This plate carries the sliding deck of a pipetting machine and closes the base against spills. Datum: pinion axis, z = 0 on the frame.
- Frame: two 12 mm wide toes at x = ±95, front ends at y = -51.5, M5 threads at y = -22 and 58.
- Four carriages, 45.4 x 27 mm, stand at z = 12 on (±43.5, ±38), with M3 threads on a 20 mm square. The front pair's front edges must align with the toes' ends.
- A NEMA 23 motor hangs below, face at z = 4, pilot 38.1 mm, 5.2 mm holes on a 47.14 mm square. It must shift 0.6 mm for meshing. Its 16 mm pinion passes upward. A rubber ring, 18 x 28 x 3 mm, is glued to the plate's top round the pinion's hole, as a dam against spills.
- Rubber buffers with M4 studs: (±64, -9). M8 x 1 sensor: (-48, 12.4).
- The trim around it leaves x = ±108, y = -89 to 79, front corners 13 mm. Its lugs are screwed on from below at (±40, -83) and (±40, 73).
- Loads per carriage: 200 N down in tip loading; about 400 N down or 330 N up when a hand presses a corner of the extended deck with 80 N.
- 150 a year.

Milled from 12 mm 6061-T6 plate and painted, with the seats left bare. Tip loading bends it between the frame's toes: 400 N x 51.5 mm = 20.6 N·m. Counting only the 89 mm of full thickness beside the motor pocket, that is 20,600 / (89 x 12² / 6), about 10 MPa.

The motor sits in a round pocket, 78 mm across and 4 mm deep. With a 39.5 mm pilot bore it leaves the motor free to slide into mesh. An 18 mm hole goes on to the top for the pinion. It is open to the motor, so the rubber ring must be glued round it: it keeps out a spill that stands up to 3 mm deep on the plate.

Holes for 4 mm pins lie on one line, y = -53.5. Two pins point down against the toes and two up against the front carriages, so one line sets the deck on the frame.

Carriage screws come from below, with sunk heads. The threads for the trim's lugs are blind, so no spill passes there. The edge stays 0.4 mm clear of the trim, a joint that sealant can fill.

The model, in CadQuery:

```python
"""Bed. The dark insert of the base; it carries the deck's carriages and motor."""

import cadquery as cq

HALF_W = 125
FRONT_Y = -106
BASE_R = 30
COLUMN_Y = 99
TRIM_W = 17
TRIM_H = 22
PLAY = 0.4
PANEL_H = TRIM_H - 2
PLATE = 12
CHEEK_X = 95
DOWEL_D, DOWEL_L, DOWEL_FIT, DOWEL_PROUD = 4, 12, 3.99, 5
DECK_TRAVEL, DECK_RAIL_Y, DECK_BLOCK_X = 222, 38, 43.5
BUMPER, BUMPER_Y, MOTOR_POCKET, MESH_PLAY, PINION_HOLE = (20, 10), -9, (78, 4), 1.4, 18
MODULE = 0.8
PINION_TEETH = 18
RACK_W = 12
PINION_R = MODULE * PINION_TEETH / 2
RACK_Y = PINION_R - MODULE + RACK_W / 2
GUIDE_BLOCK_W, GUIDE_ACROSS, GUIDE_ALONG, GUIDE_LENGTH = 27, 20, 20, 586
DECK_BAY = (GUIDE_LENGTH + 6, 114)
BUMPER_X = DECK_BAY[0] / 2 - DECK_TRAVEL - BUMPER[0] / 2  # the ends of the bay meet rubber, 8 before they would meet a carriage
TOE_Y = -DECK_RAIL_Y - GUIDE_BLOCK_W / 2
NEMA23_PILOT, NEMA23_HOLES = 38.1, 47.14
SENSOR_D = 8
DECK_SENSOR = (-48, RACK_Y)


def grid(w, h, at=(0, 0)):
    return [(at[0] + i * w / 2, at[1] + j * h / 2) for i in (-1, 1) for j in (-1, 1)]


def both(x, others):
    return [(s * x, v) for s in (-1, 1) for v in others]


THREAD_PITCH = {3: 0.5, 4: 0.7}
CLEARANCE = {3: 3.4, 5: 5.5}
COUNTERBORE = {3: 6.5, 5: 10}

BED_SCREWS = both(CHEEK_X, (-22, 58))
DECK_BLOCKS = grid(2 * DECK_BLOCK_X, 2 * DECK_RAIL_Y)
DECK_BLOCK_SCREWS = [p for at in DECK_BLOCKS for p in grid(GUIDE_ALONG, GUIDE_ACROSS, at)]
DECK_MOTOR_SCREWS = grid(NEMA23_HOLES, NEMA23_HOLES)
BUMPER_STUDS = both(BUMPER_X, [BUMPER_Y])
CARRIAGE_PINS = both(DECK_BLOCK_X, [TOE_Y - DOWEL_D / 2])
TOE_PINS = both(CHEEK_X, [TOE_Y - DOWEL_D / 2])
LUGS = both(40, [FRONT_Y + TRIM_W + 6, COLUMN_Y - PANEL_H - 6])


def blind(part, points, d, depth):
    """Cuts blind threaded holes for screws that reach this deep into the piece."""
    pitch = THREAD_PITCH[d]
    return part.pushPoints(points).cboreHole(d - pitch, d, depth + 2 * pitch, depth + 5 * pitch)


def pins(part, points):
    """Cuts the holes for dowels that stand proud of the piece."""
    depth = DOWEL_L - DOWEL_PROUD + 1
    return part.pushPoints(points).cboreHole(DOWEL_D - 0.2, DOWEL_FIT, depth, depth + 1)


inset = TRIM_W + PLAY
front, back = FRONT_Y + inset, COLUMN_Y - PANEL_H - PLAY
top = cq.Workplane("XY", origin=(0, 0, PLATE))
underside = cq.Workplane("back")  # faces down, with y kept and x mirrored

part = (
    cq.Workplane("XY")
    .box(2 * (HALF_W - inset), back - front, PLATE, centered=(True, False, False))
    .translate((0, front, 0))
    .edges("|Z and <Y")
    .fillet(BASE_R - inset)
)

# from below: the motor's pocket and pilot, then the carriages' screws
part = (
    part.copyWorkplane(underside)
    .pushPoints([(0, 0)])
    .cboreHole(NEMA23_PILOT + MESH_PLAY, MOTOR_POCKET[0], MOTOR_POCKET[1], MOTOR_POCKET[1] + 2)
    .copyWorkplane(underside)
    .pushPoints(DECK_BLOCK_SCREWS)
    .cboreHole(CLEARANCE[3], COUNTERBORE[3], PLATE - 9)
)
part = blind(part.copyWorkplane(underside), LUGS, 3, 12 - 6)
part = pins(part.copyWorkplane(underside), TOE_PINS)

# from above
part = (
    part.copyWorkplane(top)
    .pushPoints([(0, 0)])
    .hole(PINION_HOLE)
    .copyWorkplane(top)
    .pushPoints([DECK_SENSOR])
    .hole(SENSOR_D)
    .copyWorkplane(top)
    .pushPoints(DECK_MOTOR_SCREWS)
    .hole(4)
    .copyWorkplane(top)
    .pushPoints(BED_SCREWS)
    .cboreHole(CLEARANCE[5], COUNTERBORE[5], PLATE - 6)
)
part = blind(part.copyWorkplane(top), BUMPER_STUDS, 4, 6)
part = pins(part.copyWorkplane(top), CARRIAGE_PINS)

result = part
```
